The hydraulic damper of a prosthetic knee rocks about 16 degrees on a fixed 14 mm pin, and something must keep it centred between the frame's walls. From the centre plane: the damper's lug ends at 15 mm each side, the frame wall is at 23 mm. A bronze bearing bush, 18 mm outside, ends 0.1 mm behind the wall's face.

The lug's cross hole is 16 mm, and its own liner starts 3.5 mm inside the end face. The lug is turned to 32 mm diameter about the damper's long axis, so that end face is a flat only 11 mm wide front to back. The damper's valve block begins 10 mm above the pin's axis. The pin carries the 12.3 kN working load; this piece sees only light side rubbing, in water and grit. Leave about 0.3 mm of play per side. We use 5,000 a year.

The space from lug to wall is 8 mm, so a collar 7.7 mm long leaves the 0.3 mm of play. It rocks with the lug against the frame's wall, unlubricated and wet, and phosphor bronze stands that. Its outer edge has a chamfer of only 0.1 mm, so the end face is 18.8 mm across and bears on a ring of wall 0.4 mm wide. A 0.5 mm chamfer would leave a face 18 mm across, no wider than the bush's hole, and it would catch on the hole's rim or run 0.4 mm out onto the bush, bronze on bronze.

A 16.04 mm spigot presses into the lug's hole. It is 3 mm long, which stops 0.5 mm short of the liner. At front and back the round lug has fallen away by 1.1 mm, but the spigot still grips about 1.5 mm there. The bore is 14.2 mm, clear of the pin, so the collar takes none of the damper's load.

The shoulder is 19 mm across: 9.5 mm of radius passes under the valve block 10 mm up. Spigot, shoulder and bore are turned in one chucking, so they stay concentric.

CAD program (CadQuery, mm):

```python
"""Pivot spacer. z = 0 is the lug's end face, 15 mm from the centre plane; +z runs out to the frame's wall, and the spigot lies below 0."""

import cadquery as cq

FRAME_ROOM = 23  # the frame's inside: half width
LOWER_PIN_D = 14
SPACER_D = 19
SPACER_SPIGOT = 3
LUG_W = 30

bore, spigot, length = LOWER_PIN_D / 2 + 0.1, LOWER_PIN_D / 2 + 1.02, FRAME_ROOM - LUG_W / 2 - 0.3

result = (
    cq.Workplane("XZ")
    .polyline([
        (bore, -SPACER_SPIGOT),
        (spigot - 0.3, -SPACER_SPIGOT),
        (spigot, 0.3 - SPACER_SPIGOT),
        (spigot, 0),
        (SPACER_D / 2, 0),
        (SPACER_D / 2, length - 0.1),
        (SPACER_D / 2 - 0.1, length),  # a small chamfer: the end face must reach past the bush's 18 mm hole onto the wall
        (bore, length),
    ])
    .close()
    .revolve(360, (0, 0), (0, 1))
)
```
